Close the rear of an electric fan motor and carry its rear bearing. The datum is the housing's rear face, aft positive, in mm.

The housing is 116 across, bored 100.06, with four M4 threads on a 108 circle. The bearing is 20 x 42 x 12, with its front face at -6. The 20 mm shaft ends at +15. Winding leads, 14 thick, come out 38 from the axis. Counted from the sensor board's spacers, the leads lie at 90 degrees and the housing's threads start at 45.

On a rear face at +10 sit two M3 spacers for a sensor board, 84 apart, and the two feet of a tail cone, on M4 screws 88 apart and turned 118 degrees from the spacers. The cone's skirt, bored 116.6, slides over the outside.

Speed is 6000 rpm. The bearing takes under 50 N sideways and up to 300 N aft when the fan reverses. The air is damp. Ten a year.

What counts is that the bearing runs true to the housing. The 100 mm spigot and the 42 mm bearing seat are therefore turned in one set-up, from 6061 bar. The spigot reaches 6 mm into the housing with 0.06 mm of play.

The seat is 12.2 mm deep, so the 12 mm bearing is not pinched. Behind it the bore narrows to 32 mm. The lip this leaves, 3.8 mm thick, takes the 300 N in reverse at under 5 MPa, bending included, and lets the shaft's end through.

The flange is 116 mm across and 10 mm thick, and passes inside the cone's skirt. Four 4.5 mm holes clear the housing screws, and tapped holes take the spacers and the cone. The leads leave through an 18 mm hole, and a second one lies opposite. The leads' hole is only 1 mm from the leads at its outer side, where sharp edges would chafe them: both its edges are rounded by 1 mm before the part is anodised. So are the second hole's, because the shield also fits half a turn round. Anodising protects it from damp. It also narrows the bearing seat, which must measure 42 H7 with the coating on, so that the bearing still slides in.

CAD program (OpenSCAD, mm):

```openscad
// End shield. z runs aft; the housing's rear face, the brief's datum, lies at z = 315 (FAN_BACK).

$fn = 192;
eps = 0.01;

ENCODER_PITCH = 84;
FAN_BACK = 315;
FAN_MOTOR_D = 116;
FAN_STATOR_D = 100;
SHIELD_PCD = 108;
SHIELD_T = 10;
FAN_BEARINGS = [177, 309];
FAN_LEAD_R = 37;
FAN_LEAD_D = 18;
LEAD_FILLET = 1;
CONE_PCD = 88;
CONE_ANGLE = 118;
CLEAR_M4 = 4.5;
BEARING_D = 42;
BORE_D = 32;
CHAMFER = 0.5;

SHIELD_FRONT = FAN_BEARINGS[1];
SHIELD_BACK = FAN_BACK + SHIELD_T;
SEAT_END = SHIELD_FRONT + 12.2;

// The turned profile, as (radius, z)
END_SHIELD = [
    [BEARING_D / 2, SHIELD_FRONT + CHAMFER],
    [BEARING_D / 2 + CHAMFER, SHIELD_FRONT],
    [FAN_STATOR_D / 2 - CHAMFER, SHIELD_FRONT],
    [FAN_STATOR_D / 2, SHIELD_FRONT + CHAMFER],
    [FAN_STATOR_D / 2, FAN_BACK],
    [FAN_MOTOR_D / 2, FAN_BACK],
    [FAN_MOTOR_D / 2, SHIELD_BACK - CHAMFER],
    [FAN_MOTOR_D / 2 - CHAMFER, SHIELD_BACK],
    [BORE_D / 2, SHIELD_BACK],
    [BORE_D / 2, SEAT_END],
    [BEARING_D / 2, SEAT_END]
];

module ring_of(diameter, count, start = 0) {
    for (k = [0 : count - 1])
        rotate([0, 0, start + 360 * k / count])
            translate([diameter / 2, 0, 0])
                children();
}

module hole(diameter, start, end) {
    translate([0, 0, start - eps])
        cylinder(d = diameter, h = end - start + 2 * eps);
}

// A hole whose edges at both ends are rounded
module rounded_hole(diameter, start, end, r) {
    rim = diameter / 2 + r;
    rotate_extrude()
        polygon(concat(
            [[0, start - eps], [rim, start - eps]],
            [for (a = [90 : -5 : 0]) [rim - r * cos(a), start + r - r * sin(a)]],
            [for (a = [0 : 5 : 90]) [rim - r * cos(a), end - r + r * sin(a)]],
            [[rim, end + eps], [0, end + eps]]
        ));
}

difference() {
    rotate_extrude() polygon(END_SHIELD);

    ring_of(SHIELD_PCD, 4, 45) hole(CLEAR_M4, SHIELD_FRONT, SHIELD_BACK);
    // Both edges of the two 18 mm holes are rounded, so that they don't chafe the leads
    ring_of(2 * FAN_LEAD_R, 2, 90) rounded_hole(FAN_LEAD_D, SHIELD_FRONT, SHIELD_BACK, LEAD_FILLET);
    ring_of(ENCODER_PITCH, 2) hole(3, SHIELD_FRONT, SHIELD_BACK);
    ring_of(CONE_PCD, 2, CONE_ANGLE) hole(4, SHIELD_FRONT, SHIELD_BACK);
}
```
